In a small hollow robot joint, this fixed ring holds the output bearing's 44 crossed rollers, 2 mm thick on a 28.4 mm circle, and gives the arm's bracket a face at z = 8 mm and a 40 h7 fit (z runs forward from the rollers' plane). Behind, it meets a flange at z = -3.5, with a 2 mm dowel 1.5 mm proud at 56.25° on a 36 mm circle, and takes a separate rear race, 31.415 mm outside, whose bore, 28.8 mm once pressed in, centres the ring on the flange's 28.795 mm pilot; M2 screws pass through, six at 45° steps on 36 mm, two with 3.8 x 2 mm heads at its 0° and 180°, and eight with 3.5 x 1.4 mm heads midway on 35 mm, none proud. Inside turn a 28 mm land with a 28 x 31 x 2 mm lip seal, fitted from the front, and from z = 4.7 a 31 mm output; tilt is 2.8 N m, torque 4.8 N m, and 1,500 are needed yearly.

The track must be hard and the screw holes drillable, so the ring is 100Cr6: turned and drilled soft, the raceway induction hardened, the front face ground, then, with the ring held on that face, raceway, race seat, rear face and outside ground in one holding, and blackened.

Only the front flank of the raceway is cut here. Behind it the bore opens to 31.4 mm, so the rollers go in from behind and the rear race closes them in with 0.015 mm of press; no loading hole crosses the track.

The seal sits in a 31 mm counterbore. Ahead of it the mouth is 31.6 mm, which lets the seal pass and leaves 0.3 mm round the output.

The low heads sink into counterbores of 4.3 x 1.8 mm. These cut 0.45 mm into the mouth and leave 0.35 mm of wall outside, and less at the chamfered edge. The heads reach 0.05 mm into the mouth, so the output passes them with 0.25 mm. The 2 mm heads lie in two notches, 4.2 mm wide and 2 mm deep. The dowel's hole is 2.2 mm, since the dowel only sets the angle.

The part in CadQuery (millimetres):

```python
"""Outer ring. The black ring: the fixed mounting face, with the front flank of the rollers' outer raceway."""

import math
import cadquery as cq

BODY_D = 40
PILOT_D = 31
BRIM_T = 1.5
RING_L = 11.5
EDGE, LEAD = 0.2, 0.3  # broken edges; lead-in chamfers
CLEARANCE = {1.6: 1.8, 2: 2.2}
RUN_OUT, POINT = 0.7, 140  # drilled length under a thread or reamed seat; drill point
DOWEL_L = 6
DOWEL_IN = 3
DOWEL_CLEAR = 2.2
MOUNT_PCD = 36
MOUNT_CLEAR = 2.3
MOUNT_ANGLES, NOTCH_ANGLES = range(0, 360, 45), (0, 180)
NOTCH_W = 4.2
NOTCH_H = 2
RING_SCREW_PCD = 35
RING_SCREW_ANGLES = [a + 22.5 for a in MOUNT_ANGLES]
SINK_D, SINK_H = 4.3, 1.8
FRONT_DOWEL_ANGLE = 56.25
RACE_D = 28.4
ROLLER_D = 2
RACE_GAP, MOUTH_GAP, RELIEF_W = 0.4, 0.6, 0.8
RACE_V = ROLLER_D / math.sqrt(2)  # from the pitch circle to the bottom of each vee
RING_BORE = RACE_D + RACE_GAP
RING_MOUTH_D = PILOT_D + MOUTH_GAP
RING_REAR = -3.5
RING_FRONT = RING_REAR + RING_L
SEAL_D = 31
SEAL_W = 2
SEAL_Z = 2.2
SEAL_RAMP = 0.5
RACE_SEAT_D = 31.4


def polar(radius, angle):
    return radius * math.cos(math.radians(angle)), radius * math.sin(math.radians(angle))


def circle_of(pcd, angles):
    """Places on a bolt circle."""
    return [polar(pcd / 2, a) for a in angles]


def round_piece(*corners):
    """A round piece, from the corners of its half section as (diameter, z)."""
    return cq.Workplane("XZ").polyline([(d / 2, z) for d, z in corners]).close().revolve(360, (0, 0), (0, 1))


seat_z = SEAL_Z + SEAL_W
race_root = RACE_D + 2 * (RACE_V - RELIEF_W / 2)
race_mouth = RACE_V - RACE_GAP / 2

ring = round_piece(
    (RACE_SEAT_D, RING_REAR), (RACE_SEAT_D, RELIEF_W / 2), (race_root, RELIEF_W / 2), (RING_BORE, race_mouth),
    (RING_BORE, SEAL_Z), (SEAL_D, SEAL_Z), (SEAL_D, seat_z),
    (RING_MOUTH_D, seat_z + SEAL_RAMP), (RING_MOUTH_D, RING_FRONT), (BODY_D, RING_FRONT), (BODY_D, RING_REAR))
ring = ring.faces("<Z").edges().chamfer(EDGE)
ring = ring.faces(">Z").edges(cq.selectors.RadiusNthSelector(-1)).chamfer(EDGE)
ring = ring.edges(cq.selectors.RadiusNthSelector(0)).edges(">Z").chamfer(EDGE)
ring = ring.faces(">Z").edges(cq.selectors.RadiusNthSelector(0)).chamfer(LEAD)

ring = (
    ring.faces(">Z").workplane(origin=(0, 0, RING_FRONT))
    .pushPoints(circle_of(MOUNT_PCD, MOUNT_ANGLES))
    .cskHole(MOUNT_CLEAR, MOUNT_CLEAR + 2 * LEAD, 90)
)
ring = (
    ring.faces(">Z").workplane(origin=(0, 0, RING_FRONT))
    .pushPoints(circle_of(RING_SCREW_PCD, RING_SCREW_ANGLES))
    .cboreHole(CLEARANCE[2], SINK_D, SINK_H)
)
ring = (
    ring.faces(">Z").workplane(origin=(0, 0, RING_FRONT))
    .pushPoints(circle_of(MOUNT_PCD, NOTCH_ANGLES))
    .rect(2 * NOTCH_W, NOTCH_W)
    .cutBlind(-NOTCH_H)
)

# dowel hole up from the rear face, with the drill's run-out and point
dowel_end = DOWEL_L - DOWEL_IN - BRIM_T + RUN_OUT
dowel_tip = dowel_end + DOWEL_CLEAR / 2 / math.tan(math.radians(POINT / 2))
dowel_hole = round_piece((0, -1), (DOWEL_CLEAR, -1), (DOWEL_CLEAR, dowel_end), (0, dowel_tip))
ring = ring.cut(dowel_hole.translate((*polar(MOUNT_PCD / 2, FRONT_DOWEL_ANGLE), RING_REAR)))

result = ring
```
